Please design the swinging jaw of a slim sprue gripper. Datum: its pivot, a 2.5 mm dowel; X outward, Z up, jaw open. It closes by 30°.

The body's slot is 4.5 mm wide. Its floor is at X 1.35 from Z 6.4 up to the bore (open stop), X -2.25 beside the pivot, and X -3.45 from 2.5 mm below it (closed stop). The body's side is at X 3.25 and its underside at Z -7.2.

A piston in an 8 mm bore pushes outward along Z 11.2 with up to 40 N. Its dome has a 6.5 mm radius, and its tip starts at X 0.6, still inside the bore, then moves 5.6 mm. A 4.2 mm spring presses outward along Z -4.3 with 6.5 to 10.3 N; its end goes from X 0.4 to X -1.9 and must stay square.

The rubber pad is 19 mm high and 15.5 mm wide, with its back at X 10.75 and its centre at Z -18.8. Its four studs stand 7 mm apart across and 9 mm in height, with 4 mm necks 1.5 mm long and 5 mm heads.

Life is two million cycles; 3,000 are needed a year.

The piston starts inside the bore, 0.75 mm deeper than the slot's floor. The tail therefore ends in a head that reaches into the bore and gives the dome a flat face to push on. Below the head the tail steps back to lie on the floor when open, and its back is flush with the body's side.

That leaves a neck of 1.9 by 4.3 mm at its foot. Above this the back slopes in by 12°, so that 1.4 mm is left under the head. At 8 bar the piston bends the foot with 40 N at 6.4 mm: 256 / 2.6 mm³ = about 100 MPa at each cycle. Under the head it is 40 N at 3.4 mm: 136 / 1.4 mm³ = about 97 MPa. This settles the material, since 6061 has a fatigue strength of about that value, before the inside corner and the anodising take their part, and 7075-T6 starts well above it. The jaw is milled in four set-ups and hard anodised.

The spring bears on a crown of 0.8 mm radius, so its end stays square as the heel rocks. A lip on the heel passes under the coil and meets the slot's floor at 30°.

The pad's plate is 3 mm thick, 20 mm high and 15.5 mm wide. Its 4 mm holes are counterbored to 5.2 mm from outside, for the stud heads.

CAD program (build123d, mm):

```python
"""Jaw 30."""

from math import cos, radians, sin, tan
from build123d import *

EDGE = 0.3  # lead-in and edge break
PIN_BEARING_D = 2.6  # reamed; 0.07 of play on the dowel once anodised
PIN_CSK_D = 3
SIDE_PLAY = 0.2  # jaw in its slot
INSIDE_R = 1.6  # least inside corner of the outline, save at the spring's seat
TIP_R = 0.4
PLATE_L = 20
PLATE_T = 3
STUD_D = 4
STUD_NECK_L = 1.5
STUD_SEAT_D = 5.2
SPRING_PLAY = 0.2  # in its guide
CROWN_R = 0.8  # the heel rocks on the spring's end, so the coil stays straight
CROWN_LEAN = 20  # the heel's relief beside the crown
THROUGH = 30  # a cut that runs right out of the piece
B_PIVOT_X = 6.75
B_SLOT_W = 4.5
B_TAIL_FLOOR = 8.1
B_HEEL_FLOOR = 3.3  # closed stop
B_SWING = 30  # the pads' tips come within 1 of each other
B_HUB_R = 2
B_HUB_SLOPE = 45
B_TAIL_L = 12.7
B_TAIL_TIP = 1.1
B_TAIL_SLOPE = 12
B_FACE_X = 0.6  # the tail's head reaches into the unbroken bore, and the piston bears on this face
B_NECK_UP = 8.3  # where the head begins
B_TAIL_R = 10
B_BACK_X = 3.25
B_CRANK_DOWN = 3.9
B_CRANK_SLOPE = 8
B_CRANK_R = 2.5
B_ELBOW_R = 2
B_UNDER_DOWN = 8
B_SEAT_R = 0.8  # corners of the spring's seat
B_HEEL_R = 0.2
B_PLATE_X = 13.75
B_PLATE_DOWN = 8.5
B_PLATE_W = 15.5
B_NECK_R = 0.5
B_STUD_PITCH_Y = 7
B_STUD_PITCH_Z = 9
B_PAD_DOWN = 18.8  # its centre, below the pivot
B_SPRING_D = 4.2
B_SPRING_L = 14.3
B_SPRING_DOWN = 4.3  # below the pivots
B_JAW_T = B_SLOT_W - SIDE_PLAY


def swung(x, z, angle):
    """A point of a jaw, from its pivot, after the jaw has closed by an angle."""
    a = radians(angle)
    return x * cos(a) + z * sin(a), z * cos(a) - x * sin(a)


B_CROWN_X = B_SPRING_L / 2 - B_PIVOT_X + CROWN_R


def face_plane(y):
    """The front (y < 0) or back face of a piece, looking outward, with Z upward in it."""
    return Plane((0, y, 0), x_dir=(-1 if y > 0 else 1, 0, 0), z_dir=(0, y, 0))


def jaw_side(plate_down, plate_w, jaw_t, neck_r):
    """A jaw seen from outside: the narrow arm on the wide plate."""
    with BuildSketch() as side:
        with Locations((0, -plate_down)):
            Rectangle(plate_w, PLATE_L, align=(Align.CENTER, Align.MAX))
            chamfer(side.vertices(), EDGE)
            Rectangle(jaw_t, plate_down + THROUGH, align=(Align.CENTER, Align.MIN))
        fillet(side.vertices().sort_by_distance((0, -plate_down, 0))[:2], neck_r)
    return side.sketch


def outline_of(corners):
    """A closed outline through corners (x, z, radius)."""
    with BuildSketch() as outline:
        Polygon(*[corner[:2] for corner in corners], align=None)
        for x, z, radius in corners:
            if radius:
                fillet(outline.vertices().sort_by_distance((x, z, 0))[0], radius)
    return outline.sketch


def crown(x, down, lean):
    """The corner that rounds off to a crown about (x, -down), between the relief above it and a face that leans out below it."""
    half, tilt = radians(lean + CROWN_LEAN) / 2, radians(lean - CROWN_LEAN) / 2
    return x - CROWN_R * cos(tilt) / cos(half), -down - CROWN_R * sin(tilt) / cos(half)


def relief(x, z):
    """The relief that rises from a crown's corner ends where it comes nearest the pivot."""
    a = radians(CROWN_LEAN)
    run = -x * sin(a) - z * cos(a)
    return x + run * sin(a), z + run * cos(a)


def jaw_outline_30():
    tail, inner, bottom = B_TAIL_FLOOR - B_PIVOT_X, B_PLATE_X - PLATE_T, -B_PLATE_DOWN - PLATE_L
    swing, slope = radians(B_SWING), radians(B_HUB_SLOPE)
    x, z = crown(B_CROWN_X, B_SPRING_DOWN, B_SWING + CROWN_LEAN)

    # As it stands when closed, the heel's lip passes under the spring and lies on the slot's floor
    shut_x, shut_z = swung(x, z, B_SWING)
    floor, lip = B_HEEL_FLOOR - B_PIVOT_X, -B_SPRING_DOWN - B_SPRING_D / 2 - SPRING_PLAY
    corners = [
        (B_FACE_X, B_TAIL_L, TIP_R),
        (B_FACE_X, B_NECK_UP + tail - B_FACE_X, TIP_R),
        (tail, B_NECK_UP, INSIDE_R),
        (tail, B_HUB_R / cos(slope) + tail * tan(slope), INSIDE_R),
        (-B_HUB_R * sin(slope), B_HUB_R * cos(slope), 0),
        (*relief(x, z), 0),
        (x, z, CROWN_R),  # the spring bears here
        (*swung(shut_x + (shut_z - lip) * tan(radians(CROWN_LEAN)), lip, -B_SWING), B_SEAT_R),
        (*swung(floor, lip, -B_SWING), B_HEEL_R),
        (floor / cos(swing) + B_UNDER_DOWN * tan(swing), -B_UNDER_DOWN, B_HEEL_R),
        (inner, -B_UNDER_DOWN, INSIDE_R),
        (inner, bottom, 0),
        (B_PLATE_X, bottom, 0),
        (B_PLATE_X, -B_CRANK_DOWN - (B_PLATE_X - B_BACK_X) * tan(radians(B_CRANK_SLOPE)), B_ELBOW_R),
        (B_BACK_X, -B_CRANK_DOWN, B_CRANK_R),
        (B_BACK_X, B_TAIL_L - (B_BACK_X - B_FACE_X - B_TAIL_TIP) / tan(radians(B_TAIL_SLOPE)), B_TAIL_R),
        (B_FACE_X + B_TAIL_TIP, B_TAIL_L, TIP_R),
    ]
    with BuildSketch() as outline:
        add(outline_of(corners))
        Circle(B_HUB_R)
        fillet(outline.vertices().sort_by_distance((B_HUB_R, -B_HUB_R, 0))[0], B_SEAT_R)
    return outline.sketch


with BuildPart() as jaw:
    extrude(Plane.XZ * jaw_outline_30(), B_PLATE_W / 2, both=True)
    extrude(Plane.YZ * jaw_side(B_PLATE_DOWN, B_PLATE_W, B_JAW_T, B_NECK_R), THROUGH, both=True, mode=Mode.INTERSECT)
    with Locations(face_plane(-B_JAW_T / 2), face_plane(B_JAW_T / 2)):
        CounterSinkHole(PIN_BEARING_D / 2, PIN_CSK_D / 2, B_JAW_T, 90)
    with Locations(Plane.YZ.offset(B_PLATE_X) * Pos(0, -B_PAD_DOWN)):
        with GridLocations(B_STUD_PITCH_Y, B_STUD_PITCH_Z, 2, 2):
            CounterBoreHole(STUD_D / 2, STUD_SEAT_D / 2, PLATE_T - STUD_NECK_L, PLATE_T)
    with Locations(-Plane.YZ.offset(B_PLATE_X - PLATE_T) * Pos(0, B_PAD_DOWN)):
        with GridLocations(B_STUD_PITCH_Y, B_STUD_PITCH_Z, 2, 2):
            CounterSinkHole(STUD_D / 2, STUD_D / 2 + EDGE, PLATE_T, 90)

result = jaw.part
```
